Datum: middle of the length, front edge, upper face; x to the right, y to the rear, in mm.

- Floor of a wooden cabinet, 1,600 long and 400 deep, in heated homes.
- Side walls, 16 thick, stand flush with its ends. Their tongues, 6 thick and 7.5 long, lie at x = ±784 to ±790, y = 20 to 374.
- A divider's like tongue lies at x = 262 to 268, y = 65 to 374.
- A 6 thick back lies at y = 394 to 400 and reaches 9.5 below the floor's face. Its lower corners are cut off, so that it ends at x = ±787 at that face and at ±777.5 at its lower edge. It takes seven 3 mm screws at 245 pitch, 5 below the floor's face.
- Door stops take 3 mm screws at x = -277, -245, 296, 328; y = 42.5.
- The base frame below ends at x = ±750. Its 4 mm screws come up at x = ±220, ±660, y = 52 and 348, and at x = ±575, ±720, y = 200.
- Load: 400 N on the floor; 700 N through one side wall.
- 300 a year.

The board carries the side walls beyond the end of its base frame. 700 N at 42 mm is 29 N·m; over a section 400 x 16 mm that is 1.7 MPa, which is little for wood bent along its grain. So 16 mm of edge-glued acacia will do, with the grain along the length.

It is CNC-routed on both faces. The grooves are 6.3 mm wide, for glue and an easy fit, and 8 mm deep, half the thickness. Their round ends are what the cutter leaves. The lower end edges are rounded to 12 mm, which still leaves about 7 mm of wood outside the side grooves; the lower front edge gets 4 mm.

The back lies in a rebate 10 mm deep that stops 9 mm short of each end, so it does not break through the rounded ends. Pilot holes in the faces are 12.5 mm deep and leave 3.5 mm of wood, so no screw hole shows on the other side.

CAD program (CadQuery, mm):

```python
"""Bottom, drawn upside down: its upper face lies at z = 0, z runs down and x to the left."""

import cadquery as cq

FIT, PLAY = 0.3, 0.5  # clearance of a tongue in its groove, and of a panel or fitting in its place
LENGTH = 1600
DEPTH = 400
BOARD, CORNER_R, EDGE_R = 16, 12, 4
INNER_L = LENGTH - 2 * BOARD
TONGUE_T = 6
TONGUE_STOP = 20
GROOVE_DEPTH = 8
DIVIDER_Y = 45
BACK_T = 6
BACK_REBATE = 10
REBATE_END_R = 3
REBATE_STOP = 9
BACK_Y = DEPTH - BACK_T
BASE_L = 1500
BASE_SETBACK = 12
BASE_RAIL_W, CROSS_RAIL_W = 80, 60
CROSS_RAIL_L = DEPTH - 2 * (BASE_SETBACK + BASE_RAIL_W)
LEG_X = 575
CROSS_RAIL_XS = [-(BASE_L - CROSS_RAIL_W) / 2, -LEG_X, LEG_X, (BASE_L - CROSS_RAIL_W) / 2]
GAP = 2
DOOR_W = (INNER_L - 4 * GAP) / 3
BAR_T = 10
FRET_T = 4
BACKER_T = 3
RIB_T = FRET_T + BACKER_T
BEAD_T = 12
DOOR_T = BAR_T + RIB_T + BEAD_T
DIVIDER_X = DOOR_W / 2 + GAP  # its left face, which carries the middle door
KNOB_X = DOOR_W / 2 - 50
STOP_W = 25
STOP_PITCH = 32
STOP_XS, STOP_Y = (-(DOOR_W + GAP) / 2, DOOR_W + GAP - KNOB_X), DOOR_T + 2 * PLAY + STOP_W / 2
PILOT = {3: 2.1, 4: 2.8, 8: 5.6}
PILOT_DEPTH, BACK_PILOT = 12.5, 20  # in the boards' faces and rear edges
BASE_SCREW_PITCH, BACK_PITCH = 440, (245, 200)
FROM_FRONT = (True, False, False)


def row(pitch, count):
    return [(i - (count - 1) / 2) * pitch for i in range(count)]


BACK_XS = row(BACK_PITCH[0], 7)
STOP_HOLES = [(x + dx, STOP_Y) for x in STOP_XS for dx in row(STOP_PITCH, 2)]
BASE_SLOT_XS = row(BASE_SCREW_PITCH, 4)
BASE_HOLES = [(x, DEPTH / 2 + y) for x in BASE_SLOT_XS for y in row(CROSS_RAIL_L + BASE_RAIL_W, 2)]
BASE_HOLES += [(x, DEPTH / 2) for x in CROSS_RAIL_XS]
GROOVES = [(-(INNER_L + TONGUE_T) / 2, 0), ((INNER_L + TONGUE_T) / 2, 0), (DIVIDER_X + TONGUE_T / 2, DIVIDER_Y)]


def grooves(way):
    plan = cq.Workplane("XY")
    for x, front in GROOVES:
        width = TONGUE_T + FIT
        length = BACK_Y - front - 2 * TONGUE_STOP + width
        plan = plan.union(
            cq.Workplane("XY")
            .center(way * x, (front + BACK_Y) / 2)
            .slot2D(length, width, 90)
            .extrude(GROOVE_DEPTH)
        )
    return plan


def stopped_rebate():
    return (
        cq.Workplane("XY", origin=(0, BACK_Y, 0))
        .box(LENGTH - 2 * REBATE_STOP, BACK_T + REBATE_END_R, BACK_REBATE, centered=FROM_FRONT)
        .edges("|Z")
        .fillet(REBATE_END_R)
    )


def long_board(way, fittings):
    """Top (way 1) or bottom (way -1, turned over)."""
    board = (
        cq.Workplane("XY")
        .box(LENGTH, DEPTH, BOARD, centered=FROM_FRONT)
        .edges("|Y and >Z")
        .fillet(CORNER_R)
        .faces("<Y")
        .edges("not <Z")
        .fillet(EDGE_R)
    )
    fitting_holes = (
        cq.Workplane("XY")
        .pushPoints([(way * x, y) for x, y in fittings])
        .circle(PILOT[3] / 2)
        .extrude(PILOT_DEPTH)
    )
    back_holes = (
        cq.Workplane("XZ", origin=(0, BACK_Y, 0))
        .pushPoints([(x, BACK_REBATE / 2) for x in BACK_XS])
        .circle(PILOT[3] / 2)
        .extrude(BACK_PILOT)
    )
    return board.cut(grooves(way)).cut(stopped_rebate()).cut(fitting_holes).cut(back_holes)


base_holes = (
    cq.Workplane("XY", origin=(0, 0, BOARD))
    .pushPoints(BASE_HOLES)
    .circle(PILOT[4] / 2)
    .extrude(-PILOT_DEPTH)
)
bottom = long_board(-1, STOP_HOLES).cut(base_holes)

result = bottom
```
